An underwater vehicle with a flooded hull is heavy at the tail. A buoyant block has to fill the space under the stern of its frame. Datum: centreline, y toward the nose, depth counted down from the hull's middle plane.
- Lift: at least 150 g in fresh water, down to 100 m (1.0 MPa).
- Above: flat frame, underside at depth 1 mm.
- Below: the belly's inner face, at the centreline about 61 mm deep at y −159 and 43 mm at y −188, curving up toward the tail. Keep 2 mm off it.
- Ahead: a 110 mm tube across the vehicle, axis at y −98, depth 0.
- Beside: rear ducts, outside x ±95.
- Screw towers pass from frame to belly at (±24, −189) and (±62, −178). They are 12 mm thick at the frame and 13 mm at the belly.
- It must lift out for service.
- 2,000 a year.

Lift that survives 1.0 MPa calls for rigid closed-cell foam. Polyurethane of 0.24 g/cm³ crushes at 4.5 MPa, so 100 m loads it to under a quarter. A hollow moulding would need a pressure-proof wall and could leak.

The block is 176 mm wide at its fore edge, y −156, which leaves 3 mm to the tube. It narrows aft with the tail and ends at y −200. Its lower face lies 2 mm square off the belly's inner face. A copy of that face moved straight up by 2 mm would miss the 2 mm asked for at the steep tail: square to the belly, the gap would fall to under 1 mm at the aft edge. Keeping it square costs 2 to 3 g of lift. The block has about 0.25 litres, and 0.25 × (1 − 0.24) is about 190 g of lift.

The outer towers pass through 15 mm holes. The inner pair stand close to the aft edge, where holes would leave thin foam, so one notch, 64 mm wide, clears both. Sides and holes have 1° of draft and the plan's corners a 3.5 mm radius, so the foam leaves a simple mould. A paint coat seals it.

The block is glued to the frame's underside. A few dabs of soft silicone sealant are enough, since its lift presses it to the frame in water and it weighs only about 60 g in air. With the belly off, a blade cuts them and the block comes out for service.

CAD program (FreeCAD, mm):

```python
"""Stern float. Drawn belly up."""

import math
import FreeCAD as App
import Part
from FreeCAD import Vector

WALL = 2.5
DRAFT = math.tan(math.radians(1))
HULL = [
    (-208.6, -4, 26, -4, 52, -5, 60, -6),
    (-208, 6, 26, 6, 52, 5, 61, -1),
    (-206, 27, 28, 27, 61, 26, 73, 11),
    (-190, 46, 34, 46, 73, 46, 83, 22),
    (-160, 64, 40, 64, 94, 63, 103, 32),
    (-122, 79, 42, 79, 124, 76, 148, 38),
    (-83, 88, 42, 88, 145, 78, 190, 43),
    (-44, 89, 44, 92, 146, 77, 199, 42),
    (-4, 81, 58, 92, 141, 77, 197, 40),
    (34, 71, 66, 91, 132, 80, 169, 41),
    (76, 52, 71, 88, 128, 80, 161, 41),
    (118, 24, 74, 81, 128, 75, 158, 39),
    (160, -7, 76, 69, 130, 65, 155, 34),
    (195, -7, 78, 51, 130, 49, 150, 25),
    (216, -7, 81, 32, 126, 30, 146, 13),
    (220, -7, 86, 6, 125, 5, 138, -1),
    (220.6, -7, 88, -4, 123, -5, 136, -6),
]
POSTS = [(62, -178)]
FRAME_T = 2
FRAME_TOP = FRAME_T / 2
STERN_FLOAT = [(88, -156), (-88, -156), (-75, -185), (-56, -200), (-32, -200), (-32, -181), (32, -181), (32, -200), (56, -200), (75, -185)]
FLOAT_GAP, TOWER_WAY = 2, 15  # gap to the belly's inner face, measured square to it, and width of a screw tower's hole at the frame
sides = lambda rows: [(s * x, *rest) for x, *rest in rows for s in (1, -1)]


def faired(poles, t):
    """The point at t of the cubic B-spline with these poles."""
    last = len(poles) - 3
    k = min(int(t), last - 1)
    knots, d = [min(max(k + i - 3, 0), last) for i in range(7)], list(poles[k:k + 4])
    for r in (1, 2, 3):
        for j in range(3, r - 1, -1):
            a = (t - knots[j]) / (knots[j + 4 - r] - knots[j])
            d[j] = tuple(p + a * (q - p) for p, q in zip(d[j - 1], d[j]))
    return d[3]


def stringer(v):
    """The poles of the hull's line from tail to nose, at v across it."""
    poles = []
    for y, deck, valley, crest, flank_x, flank_z, beam, side in HULL:
        half = [(0.55 * valley, deck), (valley - 6, deck), (valley + 1, crest), (valley + 18, crest), (flank_x, flank_z),
                (beam - 0.06 * (side + 8), side), (beam, min(0, side - 3)), (beam + 0.5, -10)]
        poles.append(faired([(-x, y, z) for x, z in half[::-1]] + [(0, y, deck)] + [(x, y, z) for x, z in half], v))
    return poles


def on_hull(u, v, depth):
    at = lambda du, dv: Vector(*faired(stringer(max(v + dv, 0)), max(u + du, 0)))
    normal = (at(0, 0.001) - at(0, -0.001)).cross(at(0.001, 0) - at(-0.001, 0)).normalize()
    return at(0, 0) - normal * depth


def hull(depth, floor):
    """The solid above z = floor that lies depth under the skin."""
    steps = [k / 3 for k in range(3 * (len(HULL) - 3) + 1)]
    sections = []
    for u in steps:
        curve = Part.BSplineCurve()
        curve.interpolate(Points=[on_hull(u, v, depth) for v in steps], Parameters=steps)
        sections.append(Part.Wire([curve.toShape()]))
    skin = Part.makeLoft(sections, False, False, False, 8).Faces[0]
    block = Part.makeBox(600, 600, 150, Vector(-300, -300, floor))
    pieces, _ = block.generalFuse([skin])
    return min(pieces.Solids, key=lambda s: s.Volume)


def peg(d, z0, z1, x, y):
    """A round post at (x, y) that is d across at z0 and widens toward z1."""
    return Part.makeCone(d / 2, d / 2 + DRAFT * (z1 - z0), z1 - z0, Vector(x, y, z0))


def outline(plan, radius, z, grow=0.0):
    """The counterclockwise plan at height z, its corners rounded, then offset outward by grow."""
    points = [Vector(x, y, z) for x, y in plan]
    arcs = []
    for i, corner in enumerate(points):
        a = (corner - points[i - 1]).normalize()
        b = (points[(i + 1) % len(points)] - corner).normalize()
        out_a, out_b = Vector(a.y, -a.x, 0), Vector(b.y, -b.x, 0)
        turn = math.copysign(radius, a.cross(b).z)  # negative at an inside corner
        center = corner - (out_a + out_b) * (turn / (1 + out_a.dot(out_b)))
        out_mid = (out_a + out_b).normalize()
        arcs.append([center + n * (turn + grow) for n in (out_a, out_mid, out_b)])
    edges = []
    for i, arc in enumerate(arcs):
        edges.append(Part.LineSegment(arcs[i - 1][2], arc[0]).toShape())
        edges.append(Part.Arc(*arc).toShape())
    return Part.Wire(edges)


def float_features():
    """The float's drafted block, the roof that it is cut to, and the holes for screw towers."""
    height = 92 - FRAME_TOP
    block = Part.makeLoft([outline(STERN_FLOAT, 3.5, FRAME_TOP),
                           outline(STERN_FLOAT, 3.5, 92, height * DRAFT)], True, True)
    towers = [peg(TOWER_WAY, 0, 95, x, y) for x, y in sides(POSTS)]
    return block, hull(WALL + FLOAT_GAP, -1), towers


block, roof, towers = float_features()
result = block.common(roof).cut(towers)
Part.show(result)
```
